The top of a robot's column is still open. It is a square tube, 280 mm outside with 8 mm walls and 16 mm outer corner radii, and your part closes it for good against powder.

The same part holds the upper end of a bellows that covers the rails on the column's front. The bellows' sheet frame lies 2 mm below the tube's end and has two tabs that turn up over a front face 225 mm from the column's axis. Each tab takes an M5 screw, 95 mm left and right of the middle and 7.5 mm above the tube's end. The bellows weighs about 1 kg and pulls lightly as it opens. Nothing stands above. 40 a year.

Closing the tube and reaching forward to the bellows can be one flat plate. It is S235, laser-cut and welded to the tube's end, then painted with the column.

The plate is 280 mm wide and runs from the column's back to 225 mm in front of its axis, so it stands out 85 mm over the rails. The two rear corners repeat the tube's 16 mm radius. The front corners stay square, because the bellows' tabs lie flat on that edge.

The thickness comes from the screws. They enter the front edge 7.5 mm up, so a 15 mm plate puts them in its middle, with 5 mm of steel above and below an M5 thread. The threads are blind, 12 mm deep, and are cut after welding so that heat can't shift them. The bellows' pull is no load for such a plate.

CAD program (CadQuery, mm):

```python
"""Column cap."""

import cadquery as cq

COLUMN = 280
COLUMN_CORNER = 16
CAP_T = 15
PAD_SEAT = 10
BLOCK_H = 55
FRAME_LIP = 15
FRAME_SCREW_X = 95
CARRIAGE_T = 20
FACE = COLUMN / 2
CARRIAGE_BACK = FACE + PAD_SEAT + BLOCK_H
CARRIAGE_FRONT = CARRIAGE_BACK + CARRIAGE_T
PITCH = {3: 0.5, 4: 0.7, 5: 0.8, 6: 1, 8: 1.25, 10: 1.5, 12: 1.75, 16: 2, 20: 2.5}

FRAME_SCREW_Z = FRAME_LIP / 2
FRAME_SCREWS = [(-FRAME_SCREW_X, 0), (FRAME_SCREW_X, 0)]
TAP_SIZE = 5
TAP_DEPTH = 12

cap = (
    cq.Workplane("XY")
    .polyline([(-FACE, -CARRIAGE_FRONT), (FACE, -CARRIAGE_FRONT), (FACE, FACE), (-FACE, FACE)])
    .close()
    .extrude(CAP_T)
    .edges("|Z and >Y")
    .fillet(COLUMN_CORNER)
)

# Blind taps in the front face, each with its tap drill running on three pitches
pitch = PITCH[TAP_SIZE]
front = cq.Workplane("XZ", origin=(0, -CARRIAGE_FRONT, FRAME_SCREW_Z)).pushPoints(FRAME_SCREWS)
cap = cap.cut(front.circle(TAP_SIZE / 2).extrude(-TAP_DEPTH))
cap = cap.cut(front.circle((TAP_SIZE - pitch) / 2).extrude(-(TAP_DEPTH + 3 * pitch)))

result = cap
```
